A servo motor's magnets are glued round a core stacked from these sheets. The core passes torque to the shaft and carries the flux between magnets.

- Stack: 114 sheets, 57 mm long.
- Shaft: 22 mm, with a 6 mm wide key whose top is 13.5 mm from the axis, at 90°.
- Magnets: two rows of eight, one on each half of the core. Inside radius 18.3 mm, 13.1 mm wide, 1.4 mm thick at their edges.
- Seen from the front, one row is turned 3.75° one way from the key, the other 3.75° the other way, to smooth the motor's running.
- The magnets must find their places without a jig.
- Torque: 7.2 N m peak, in both directions.
- Sheets must slide onto the shaft, and are then bonded.
- 3.42 million a year.

Over three million a year calls for a progressive die. The strip is 0.5 mm electrical steel with a bonding varnish, so the stack bakes into one block.

The two magnet rows need two angles, but one sheet gives both. Its poles stand 3.75° off the keyway, and turned over they stand 3.75° off the other way. The rear half of the stack is simply flipped.

Eight ribs on the 36.6 mm outside place the magnets. Each is 0.9 mm wide, in a gap of just under 1 mm, and 0.6 high, less than half the magnet's edge, so little flux leaks through it.

The bore is 22.06, to slide on and leave a film for adhesive. The keyway is 6.1 wide with 0.3 mm over the key, and at least 4.2 mm of steel remains outside it. Elsewhere the ring is 7.3 mm deep, more than half a magnet's width, so the flux between neighbouring poles is not squeezed.

CAD program (OpenSCAD, mm):

```openscad
// Rotor lamination. The poles stand half the skew off the keyway, so that the rear half of the stack, turned over, gives the second row.

$fn = 180;

FIT = 0.03;
SHEET = 0.5;
POLES = 8;
SKEW = 7.5;
CORE_D = 36.6;
CORE_SEAT = 22;
RIB_W = 0.9;
RIB_H = 0.6;
KEY_W = 6;  // DIN 6885 key 6 x 6
KEYWAY_DEPTH = 3.5;
KEY_PLAY = 0.1;
KEYWAY_TOP = CORE_SEAT / 2 - KEYWAY_DEPTH + KEY_W + 0.3;
RIB_ANGLES = [for (k = [0 : POLES - 1]) 90 + SKEW / 2 + (k + 0.5) * 360 / POLES];

module rounded_rectangle(size, r) {
    offset(r = r) offset(delta = -r) square(size, center = true);
}

module lamination() {
    linear_extrude(height = SHEET)
        difference() {
            union() {
                circle(d = CORE_D);
                for (a = RIB_ANGLES)
                    rotate(a) translate([CORE_D / 2, 0])
                        square([2 * RIB_H, RIB_W], center = true);
            }
            circle(d = CORE_SEAT + FIT * 2);
            translate([0, KEYWAY_TOP / 2])
                rounded_rectangle([KEY_W + KEY_PLAY, KEYWAY_TOP], 0.3);
        }
}

lamination();
```
